Turning a finger knob on top of a syringe pump's carriage must push down a sprung lever inside it and keep it down until the knob is turned back. Measured from the roof of the lever's 12 mm wide slot, an M8 × 1 thread runs 17.5 mm up to the floor of a recess for the knob, and the lever's top lies 4.5 mm below the roof. This connecting part must stand just clear of the lever at rest, press it down by 1.7 mm against up to 180 N, and never come out at the top; the knob has an M5 thread 12.5 mm deep, and its end face rests 2 mm above the recess floor, which stops it. The pump is wiped with ethanol, and 400 are needed a year.

Two turns of the M8 × 1 thread give the 2 mm that the knob allows: 0.3 mm of clearance, then 1.7 mm of push. The fine thread also stays where it is left. At a friction of 0.15, 180 N needs about 0.17 N m, which fingers manage.

The stem is turned from 303 stainless bar, 34.7 mm long. From the bottom it has a tip 3 mm across and 1.2 mm long, then a foot 10 mm across and 3 mm thick. The foot fits the 12 mm slot but not the thread, so it meets the roof when the knob is turned back and the stem cannot come out. That also sets the clearance at rest. The stem therefore goes in from below, before the lever.

The M8 thread ends in a relief 2 mm wide above the foot. An M5 end, 11 mm long, takes the knob. It is fixed with thread lock, since turning the knob back hard against the roof would otherwise unscrew it from the stem.

The part in CadQuery (millimetres):

```python
"""Release stem, standing on its tip at z = 0; with the knob turned back, the slot's roof is at z = 4.2.

AXIS_Z, PUSHER_H and NUT_ROOF are heights above the deck under the carriage; NUT_ZS, the lever's bottom and top, count from AXIS_Z.
"""

import cadquery as cq

AXIS_Z = 11.5
PUSHER_H = 45.5
RELEASE_OUT = 3
NUT_ZS = (-5.5, 9)
NUT_ROOF = 25
STEM_D, STEM_FOOT_D, STEM_TIP, STEM_GAP = 8, 10, (3, 1.2), 0.3
NECK_H = 4
KNOB_THREAD = 11
CHAMFER = 0.4
RELIEF = {4: (3, 1.6), 5: (3.9, 1.6), 6: (4.6, 2), 8: (6.6, 2)}


def threaded(d, length):
    return [(d, length - RELIEF[d][1]), RELIEF[d]]


STEM_Z = AXIS_Z + NUT_ZS[1] + STEM_GAP
STEM_FOOT = NUT_ROOF - STEM_Z
STEM_L = PUSHER_H + RELEASE_OUT - NECK_H - STEM_Z
STEM_STEPS = [STEM_TIP, (STEM_FOOT_D, STEM_FOOT - STEM_TIP[1]), *threaded(STEM_D, STEM_L - STEM_FOOT)[::-1], *threaded(5, KNOB_THREAD)[::-1]]
start = 0

shaft = cq.Workplane("XY")
for d, length in STEM_STEPS:
    shaft = shaft.union(cq.Workplane("XY", origin=(0, 0, start)).circle(d / 2).extrude(length))
    start += length

result = shaft.faces("<Z or >Z").edges().chamfer(CHAMFER)
```
